A quadcopter's battery slides in from the tail and must not shift sideways; packs are up to 36 mm wide, and the usual one weighs 122 g and stands from 1 to 21 mm above the floor. This part keeps one side of the pack in line, and a second one does the same opposite, so 10,000 are made a year. It rests on two 9 mm high pillars with M2 threads, 25 mm from the centreline and 53.5 mm apart. The pack's nose comes to 16.5 mm behind the front pillar, and ahead of it a circuit board reaches 18 mm from the centreline. A hard landing at 5 g presses the pack sideways with 6 N.

With only 6 N to bear, a flat strip on the two pillars is enough. I rout it from 1.5 mm phenolic laminate, which won't short the neighbouring circuit board.

On 9 mm pillars the strip lies 9 to 10.5 mm above the floor, close to the pack's mid-height, so a side push hardly tips the pack. Its inner edge is 18.25 mm from the centreline, which leaves a 36 mm pack 0.25 mm at each side.

Ahead of the pack the edge steps back to 19.4 mm and clears the circuit board by 1.4 mm. The step is sloped and its corners have 2 mm radii.

Two slots of 14 × 3.4 mm lighten the strip. All features go straight through, so the same piece turned over serves the other side and one cutting program makes both. The holes are 2.2 mm for M2 screws.

CAD program (CadQuery, mm):

```python
"""Battery guide. Drawn for the right side, about the line of its pillars; turned over, it serves the left.

The quadcopter's nose lies toward -x; x = 0 is 18.5 mm behind the front pillar, and z = 0 is the underside, 9 mm above the floor.
"""

import cadquery as cq

PLATE_T = 1.5
M2_CLEAR = 2.2
BAY_W = 36.5
PILLAR_X = (-18.5, 35)
PILLAR_Y = 25
GUIDE_SLOTS, GUIDE_SLOT = (-1.5, 20.5), (14, 3.4)
FC_SIZE = 36


inner, front = BAY_W / 2 - PILLAR_Y, FC_SIZE / 2 + 1.4 - PILLAR_Y
guide = (
    cq.Workplane("XY")
    .polyline([(-23, front), (-6, front), (-3, inner), (38, inner), (38, 4.5), (-23, 4.5)])
    .close()
    .extrude(PLATE_T)
    .edges("|Z and (not >Y)")
    .fillet(2)
    .edges("|Z and >Y")
    .fillet(3)
    .faces(">Z")
    .workplane(origin=(0, 0, PLATE_T))
    .pushPoints([(x, -2.6) for x in GUIDE_SLOTS])
    .slot2D(*GUIDE_SLOT)
    .cutThruAll()
    .faces(">Z")
    .workplane(origin=(0, 0, PLATE_T))
    .pushPoints([(x, 0) for x in PILLAR_X])
    .hole(M2_CLEAR)
)

result = guide
```
